Contact for one end of an AA cell in a toy's battery box; the same piece serves plus and minus. Datum: x from the box's middle, y from the cell's axis, z above the toy's floor line.

The cell is 50.3 mm long, centred on x 0, with its axis at z 34.7, and is pushed up into the box from below. The contact is fixed on top of the box, on a boss at z 52.6 with a 2.6 mm screw at x 19. It reaches the cell through a slot 8.6 mm wide, from x 25.55 at the plus end or 24.1 at the minus end to 28.1, in the box's roof (z 42.2 to 44.2). At the plus end two shoulders, 8.8 mm apart and beginning at about x 24.5, pass only the cell's pip; the finger has to stay behind them, so that a reversed cell doesn't touch it. A finger of the same form presses on the cell's other end. A wire or a fuse leg, 0.5 mm thick, is soldered to it near x 12.5. The next contact begins 11 mm to the side.

It carries 0.85 A for short spells, must survive many cell changes and must not corrode. Yearly need: 200,000.

Phosphor bronze is springy, conducts well and can be soldered, so one strip can be foot, spring and terminal. It is stamped and bent from 0.4 mm sheet, 8 mm wide to pass the slot, and nickel plated against corrosion.

The flat foot has a 3 mm hole for the screw and a 1.2 mm hole for the wire. At the box's end the strip bends down through the slot and leans 11 degrees back toward the cell. It touches the cell on its axis with a rounded bend. Below that the tip turns away by 45 degrees, so a cell coming from below pushes the finger aside and doesn't catch it.

The finger is 16.7 mm long between its bends. Alone it would have 3 × 110,000 × 0.043 / 16.7³ = 3 N/mm, but between the screw's 4.9 mm head and the finger another 6.4 mm of strip bends, with a lever of 18 mm. Together they have 110,000 × 0.043 / (16.7³ / 3 + 18² × 6.4) = 1.3 N/mm. With a lean of 6 degrees the finger would stand only 0.2 mm inside a 50.3 mm cell's end, which would give 0.26 N, and nickel wants about 1 N.

AA cells may also be as short as 49.2 mm. Two fingers that lean 6 degrees would stand 49.9 mm apart, so such a cell would leave a gap of 0.7 mm and the toy would be dead. The finger therefore leans 11 degrees and stands 1.7 mm inside a 50.3 mm cell's end, and the tip's turn of 45 degrees keeps the tip's end clear of the cell. In the program CONTACT_BITE, CONTACT_LEAN and CONTACT_KINK belong together: more lean alone would move the upper bend outward, and the finger would reach in no further. The finger at the cell's other end belongs to another contact. Its designer is asked for the same lean of 11 degrees, turn of 45 degrees and reach of 1.7 mm, or a short cell whose plus end lies at this contact still leaves a gap. The program draws the finger free, and so it stands at the minus end, where it reaches in to x 23.5; at the plus end the slot's edge holds it at about x 24.7, 0.2 mm behind the beginning of the shoulders. With both fingers so formed, the shortest cell is pressed with (49.2 − 23.5 − 24.7) × 1.3 = 1.3 N. The longest, 50.5 mm, gives (25.25 − 23.5) × 1.3 = 2.3 N and bends the strip with 2.3 × 18 / 0.213 = 194 MPa, less than half of what hard-rolled phosphor bronze bears before it yields.

The part in FreeCAD (millimetres):

```python
"""End contact."""

import math
import FreeCAD as App
import Part
from FreeCAD import Vector

CLEAR_D = 3
CELL_LENGTH = 50.3
CELL_Z = 34.7
CONTACT, CONTACT_WIDTH, CONTACT_Z, CONTACT_SCREW_X = 0.4, 8, 52.6, 19
CONTACT_BEND_R, CONTACT_LEAN, CONTACT_KINK, CONTACT_TIP, CONTACT_BITE = 1, 11, 45, 3, 1.7  # lean and bite change together, or the upper bend leaves its place
END_HEEL = 10.5
CONTACT_TAG_X = 12.5
CONTACT_TAG_D = 1.2


def polar(length, degrees):
    """A vector in the XZ plane, its angle measured from +x toward +z."""
    angle = math.radians(degrees)
    return Vector(length * math.cos(angle), 0, length * math.sin(angle))


def arc(centre, radius, start, end):
    return Part.Arc(*[centre + polar(radius, a) for a in (start, (start + end) / 2, end)]).toShape()


def peg(x, y, d, z0, z1):
    """A round feature, d across, from level z0 to z1."""
    return Part.makeCylinder(d / 2, z1 - z0, Vector(x, y, z0))


def contact_path():
    """Under side of a battery contact in (x, z): start of the first bend, and length of the finger between its bends."""
    lean, outer = math.radians(CONTACT_LEAN), CONTACT_BEND_R + CONTACT
    drop = CONTACT_Z - CONTACT_BEND_R - CELL_Z - (CONTACT_BEND_R + outer) * math.sin(lean)
    finger = drop / math.cos(lean)
    return CELL_LENGTH / 2 - CONTACT_BITE + outer - (CONTACT_BEND_R + outer) * math.cos(lean) + finger * math.sin(lean), finger


def contact_form(heel, width):
    """A foot with a sprung finger, bent from one strip."""
    start, finger = contact_path()
    inner, outer = CONTACT_BEND_R, CONTACT_BEND_R + CONTACT
    root = Vector(start, -width / 2, CONTACT_Z - inner)
    kink = root + polar(finger, -90 - CONTACT_LEAN) + polar(inner + outer, -CONTACT_LEAN)
    leaf_angle = 180 - CONTACT_LEAN
    tip_angle = leaf_angle + CONTACT_KINK
    tip = polar(CONTACT_TIP, tip_angle + 90)

    # Under side from heel to tip, then back along the upper side
    root_under = arc(root, inner, 90, -CONTACT_LEAN)
    kink_under = arc(kink, outer, leaf_angle, tip_angle)
    kink_upper = arc(kink, inner, tip_angle, leaf_angle)
    root_upper = arc(root, outer, -CONTACT_LEAN, 90)
    heel_under = Vector(heel, -width / 2, CONTACT_Z)
    heel_upper = Vector(heel, -width / 2, CONTACT_Z + CONTACT)
    tip_under = kink + polar(outer, tip_angle) + tip
    tip_upper = kink + polar(inner, tip_angle) + tip
    profile = Part.Wire([
        Part.makeLine(heel_under, root + polar(inner, 90)),
        root_under,
        Part.makeLine(root + polar(inner, -CONTACT_LEAN), kink + polar(outer, leaf_angle)),
        kink_under,
        Part.makeLine(kink + polar(outer, tip_angle), tip_under),
        Part.makeLine(tip_under, tip_upper),
        Part.makeLine(tip_upper, kink + polar(inner, tip_angle)),
        kink_upper,
        Part.makeLine(kink + polar(inner, leaf_angle), root + polar(outer, -CONTACT_LEAN)),
        root_upper,
        Part.makeLine(root + polar(outer, 90), heel_upper),
        Part.makeLine(heel_upper, heel_under),
    ])
    strip = Part.Face(profile).extrude(Vector(0, width, 0))

    # Round the two upright corners of the heel
    corners = [e for e in strip.Edges if abs(e.CenterOfMass.x - heel) < 1e-3 and e.Length < width / 2]
    strip = strip.makeFillet(1, corners)
    return strip.cut(peg(CONTACT_SCREW_X, 0, CLEAR_D, CONTACT_Z - 1, CONTACT_Z + 1))


contact = contact_form(END_HEEL, CONTACT_WIDTH)
contact = contact.cut(peg(CONTACT_TAG_X, 0, CONTACT_TAG_D, CONTACT_Z - 1, CONTACT_Z + 1))

result = contact
Part.show(result)
```
